- The fixed half of an air-driven slide that presses a grinding spindle on the work; 50 a year.
- Datum: mounting face, on the robot flange's axis. X outward, Z up the spindle.
- Mount: on an 8 mm adapter plate, which lies on the robot flange and covers the whole mounting face; M6 at Y ±38, Z -60 and 82; 5 mm dowels at (38, -45) and (-38, 60).
- Carriage: 96.8 mm wide, Z -70 to 90, back at X 41, moves ±10 along Z. Shields run along both its sides.
- Two rails, 12 wide and 115 long, at Y ±34, seated at X 28; M3 holes from Z -47 to 53, pitch 25. They must lie parallel.
- Cylinder: 40 square, 59 long, axis X 20.5, lower end Z -57, M5 threads on a 26 square.
- Valve (15 x 42) and sensor (26 x 8) seated at X 6, at (18, 50) and (-10, 64).
- A separate cap closes Z 77 to 90.
- Side ports: M6, M10, M16.
- Loads: up to 350 N along Z from the cylinder; 123 N at the disc, X 96, Z -172.
- Grinding dust; the valve's exhaust air purges the slide.

The rails decide the process. Both seats and their outer shoulders, 2 mm high, are milled in one set-up, so pushing each rail against its shoulder makes them parallel. The body is one block of 6061, 96 mm wide and 160 mm long.

A pocket 52 mm wide holds cylinder, valve and sensor. It leaves side walls of 22 mm under the rails and for the ports. Its floor is 6 mm thick, but the cylinder's back lies only 0.5 mm from the mounting face, so the floor is cut through behind it.

The lower end wall is 13 mm thick and takes the cylinder's four M5 screws in counterbores. It stops 0.4 mm short of the carriage, which leaves a narrow gap against dust. The upper end stays open so that the guide blocks can be pushed on their rails before the cap closes it. A shallow recess on one side takes a stroke plate.

The model, in CadQuery:

```python
"""Slide body. Its lower end wall carries the cylinder, and closes the gap behind the carriage.

X is 0 on the robot flange's face, so the mounting face lies at X = 8.
"""

import cadquery as cq

PIN_PRESS = -0.02
PIN_OUT = 5
CLEARANCE = {2.5: 2.9, 3: 3.4, 4: 4.5, 5: 5.5, 6: 6.6, 8: 9, 10: 11, 12: 13.5}
PITCH = {2.5: 0.45, 3: 0.5, 4: 0.7, 5: 0.8, 6: 1, 8: 1.25, 10: 1.5, 12: 1.75, 14: 2, 16: 1.5, 20: 1.5, 25: 1.5, 32: 1.5}  # from M16 the fine threads of glands and connectors
SLIDE_T = 36
SLIDE_W = 96
SLIDE_Z = (-70, 90)
SLIDE_BACK, SLIDE_FLOOR, SLIDE_POCKET, WIPE_GAP = 8, 14, (52, -57, 77), 0.4  # the purge air leaves through the gap round the carriage
HEAD_SCREWS, HEAD_PINS, HEAD_PIN, END_CAP_SCREWS = (38, (-60, 82)), ((38, -45), (-38, 60)), 5, 20
RAIL_Y = 34
RAIL_HOLES = (-47, -22, 3, 28, 53)
GUIDE_H = 13
CYLINDER_L = 59
CYLINDER_HOLES = 13
ROD_X = 28.5
VALVE_AT = (18, 50)
SENSOR_AT = (-10, 64)
RAIL_W, DATUM_H, DATUM_Z = 12, 2, (-44, 58)  # each rail is pushed against a shoulder, and both shoulders are cut in one set-up
AIR_PORT = (21, 73)
STROKE_WINDOW = (12, 41, 1.5)
STROKE_WINDOW_AT = (16, -32)
SIDE_PORT_X = 21.5
SUPPLY_Z = 21
SIGNAL_Z = -9.5


def rounded(w, h, r, plane, origin):
    sketch = cq.Sketch().rect(w, h).vertices().fillet(r)
    return cq.Workplane(plane, origin=origin).placeSketch(sketch)


def block(x, y, z):
    size = [abs(b - a) for a, b in (x, y, z)]
    return cq.Workplane("XY").box(*size, centered=False).translate((min(x), min(y), min(z)))


def drill(places, d, depth):
    return places.circle(d / 2).extrude(-depth)


def clear(places, d, depth):
    return drill(places, CLEARANCE[d], depth)


def tap(places, d, depth):
    """A blind thread, drilled three pitches deeper."""
    return drill(places, d, depth).union(drill(places, round(d - PITCH[d] + 0.01, 1), depth + 3 * PITCH[d]))


def ream(places, d, depth):
    """A blind dowel hole, drilled 0.2 smaller and 2 deeper."""
    return drill(places, d, depth).union(drill(places, round(d - 0.2, 1), depth + 2))


def from_front(x, places):
    return cq.Workplane("YZ", origin=(x, 0, 0)).pushPoints(places)


def from_back(x, places):
    plane = cq.Plane(origin=(x, 0, 0), xDir=(0, 1, 0), normal=(-1, 0, 0))
    return cq.Workplane(plane).pushPoints([(y, -z) for y, z in places])


def both_sides(y, heights):
    return [(side * y, z) for side in (-1, 1) for z in heights]


def on_side(side, y, places):
    """Z points out of the side, and X up the spindle."""
    plane = cq.Plane(origin=(0, side * y, 0), xDir=(0, 0, 1), normal=(0, side, 0))
    return cq.Workplane(plane).pushPoints([(z, side * x) for x, z in places])


CARRIAGE_X = SLIDE_T + GUIDE_H
END_WALL_X = CARRIAGE_X - WIPE_GAP
CYLINDER_Z = (SLIDE_POCKET[1], SLIDE_POCKET[1] + CYLINDER_L)
RAIL_SCREWS = both_sides(RAIL_Y, RAIL_HOLES)
END_CAP_FIXINGS = both_sides(END_CAP_SCREWS, [(SLIDE_POCKET[2] + SLIDE_Z[1]) / 2])
VALVE_SCREWS = [(VALVE_AT[0], VALVE_AT[1] + s * 17) for s in (-1, 1)]
SENSOR_SCREWS = [(SENSOR_AT[0] + s * 9, SENSOR_AT[1]) for s in (-1, 1)]
AIR_PORT_AT = on_side(1, SLIDE_W / 2, [AIR_PORT])
SUPPLY_PORT = on_side(-1, SLIDE_W / 2, [(SIDE_PORT_X, SUPPLY_Z)])
SIGNAL_PORT = on_side(-1, SLIDE_W / 2, [(SIDE_PORT_X, SIGNAL_Z)])
SIDE_WALL = (SLIDE_W - SLIDE_POCKET[0]) / 2
WINDOW_FLOOR = SLIDE_W / 2 - STROKE_WINDOW[2]
WINDOW_SCREWS = [(STROKE_WINDOW_AT[0], STROKE_WINDOW_AT[1] + s * (STROKE_WINDOW[1] / 2 - 4)) for s in (-1, 1)]


def cylinder_holes(z):
    plane = cq.Plane(origin=(ROD_X, 0, z), xDir=(1, 0, 0), normal=(0, 0, -1))
    return cq.Workplane(plane).rarray(2 * CYLINDER_HOLES, 2 * CYLINDER_HOLES, 2, 2)


def slide_outline(x, width=SLIDE_W):
    return rounded(width, SLIDE_Z[1] - SLIDE_Z[0], 2, "YZ", (x, 0, sum(SLIDE_Z) / 2))


(width, low, high), window = SLIDE_POCKET, CYLINDER_Z[1] + 6

part = slide_outline(SLIDE_BACK).extrude(END_WALL_X - SLIDE_BACK)
part = part.cut(block((SLIDE_T, END_WALL_X), (-SLIDE_W, SLIDE_W), (low, SLIDE_Z[1])))
for side in (-1, 1):
    part = part.union(block((SLIDE_T, SLIDE_T + DATUM_H), (side * (RAIL_Y + RAIL_W / 2), side * SLIDE_W / 2), DATUM_Z))

part = (
    part
    .cut(rounded(width, high - low, 5.5, "YZ", (SLIDE_T, 0, (low + high) / 2)).extrude(SLIDE_FLOOR - SLIDE_T))
    .cut(rounded(width, window - low, 5.5, "YZ", (SLIDE_FLOOR, 0, (low + window) / 2)).extrude(-SLIDE_FLOOR))
    .cut(
        rounded(*STROKE_WINDOW[:2], 3.5, "XZ", (STROKE_WINDOW_AT[0], SLIDE_W / 2, STROKE_WINDOW_AT[1]))
        .extrude(STROKE_WINDOW[2])
    )
    .cut(tap(on_side(1, WINDOW_FLOOR, WINDOW_SCREWS), 2.5, 4.5))
    .cut(tap(from_back(SLIDE_BACK, both_sides(*HEAD_SCREWS)), 6, 14))
    .cut(ream(from_back(SLIDE_BACK, HEAD_PINS), HEAD_PIN + PIN_PRESS, PIN_OUT))
    .cut(tap(from_front(SLIDE_T, RAIL_SCREWS), 3, 8))
    .cut(tap(from_front(SLIDE_T, END_CAP_FIXINGS), 4, 10))
    .cut(drill(from_front(SLIDE_FLOOR, VALVE_SCREWS + SENSOR_SCREWS), 3, SLIDE_FLOOR))
    .cut(clear(cylinder_holes(SLIDE_Z[0]), 5, low - SLIDE_Z[0]))
    .cut(drill(cylinder_holes(SLIDE_Z[0]), 9.5, 5.5))
    .cut(drill(AIR_PORT_AT, 6, SIDE_WALL + 5))
    .cut(drill(SUPPLY_PORT, 10, SIDE_WALL))
    .cut(tap(SIGNAL_PORT, 16, 9))
    .cut(drill(SIGNAL_PORT, 11, SIDE_WALL))
)

result = part
```
